- Backbone of an eight-channel pipetting head: joins the vertical carriage, the cylinder block and the motor shelf.
- Datum: middle of the carriage's height, at its face; x forward, y along the row of channels from its middle, z up, in mm.
- Carriage: M3 threads, 3.5 deep, at y -22 and -2, z ±10.
- Cylinder block, in front: z -97 to -47, with M3 threads at y ±18, z -65 and -53, and 5 mm dowel holes at y ±9, z -62.
- Shelf, on top: underside at z 19, held by M3 screws at y -10, 5 and 19.
- A drive bar moves up and down in front, from x 7; the comb screwed under it moves along, from x 6.5. Fixed stop pins pass behind, ending at x -1.
- Loads: 120 N pressing block and shelf together; 120 N pulling them apart, along a line at x 26.
- Made 100 times a year.

Only 6.5 mm is free between carriage and comb, and pins pass 1 mm behind, so nothing may stand out from either face. The plate is 6 mm thick, milled from 6061-T6 and anodised.

The carriage screws sit in 3 mm counterbores from the front. The block's screws are countersunk from behind. The dowels press into 4.99 mm holes and carry the block's 120 N in shear, so its height does not depend on screw friction.

The plate is 52 mm wide and 89 mm high, enough for all three patterns. Pulling apart is the worse case: 120 N x 23 mm from the plate's middle = 2.8 N·m, about 12 MPa across two carriage holes.

The upper edge has three M3 threads, 9.5 mm deep, for the shelf. The one at y -10 runs down between the two upper counterbores.

The part in CadQuery (millimetres):

```python
"""Head plate. The origin lies 16 mm in front of the brief's datum and 291 mm below it."""

import cadquery as cq

PITCH = {2.5: 0.45, 3: 0.5, 4: 0.7, 5: 0.8, 6: 1, 8: 1.25, 10: 1.5}  # ISO metric coarse threads
CLEAR = {2.5: 2.9, 3: 3.4, 4: 4.5, 5: 5.5, 6: 6.6}  # ISO 273 clearance holes


def grid(firsts, seconds):
    return [(a, b) for a in firsts for b in seconds]


def about(middle, width):
    return middle - width / 2, middle + width / 2


def square(middle, a, b):
    return grid(about(middle[0], a), about(middle[1], b))


Z_RAIL = (-12, 318)
Z_CAR = 291
BACK_X, BACK_SCREWS = (-16, -10), square((Z_RAIL[0], Z_CAR), 20, 20)
BLOCK_SCREWS, BLOCK_DOWELS, DOWEL_D = grid((-18, 18), (226, 238)), grid((-9, 9), [229]), 5
BAR_Z = (262, 274)
STROKE = 36
SHELF_Z = (BAR_Z[1] + STROKE, BAR_Z[1] + STROKE + 8)
SHELF_SCREWS = grid([sum(BACK_X) / 2], (-10, 5, 19))


def tap(body, places, d, depth):
    """A blind thread, with its core hole two pitches deeper."""
    return (
        body.pushPoints(places)
        .hole(d, depth)
        .pushPoints(places)
        .hole(d - PITCH[d], depth + 2 * PITCH[d])
    )


plate = (
    cq.Workplane("XY", origin=(BACK_X[0], -28, 221))
    .box(BACK_X[1] - BACK_X[0], 24 + 28, SHELF_Z[0] - 221, centered=False)
    .faces(">X")
    .workplane(origin=(0, 0, 0))
    .pushPoints(BACK_SCREWS)
    .cboreHole(CLEAR[3], 6.5, 3)
)

# Countersinks for ISO 10642 heads, and the dowels between them
plate = (
    plate.faces("<X")
    .workplane(origin=(0, 0, 0))
    .pushPoints(BLOCK_SCREWS)
    .cskHole(CLEAR[3], 2 * 1.12 * 3, 90)
    .pushPoints(BLOCK_DOWELS)
    .hole(DOWEL_D - 0.01)
)

result = tap(plate.faces(">Z").workplane(origin=(0, 0, 0)), SHELF_SCREWS, 3, 9.5)
```
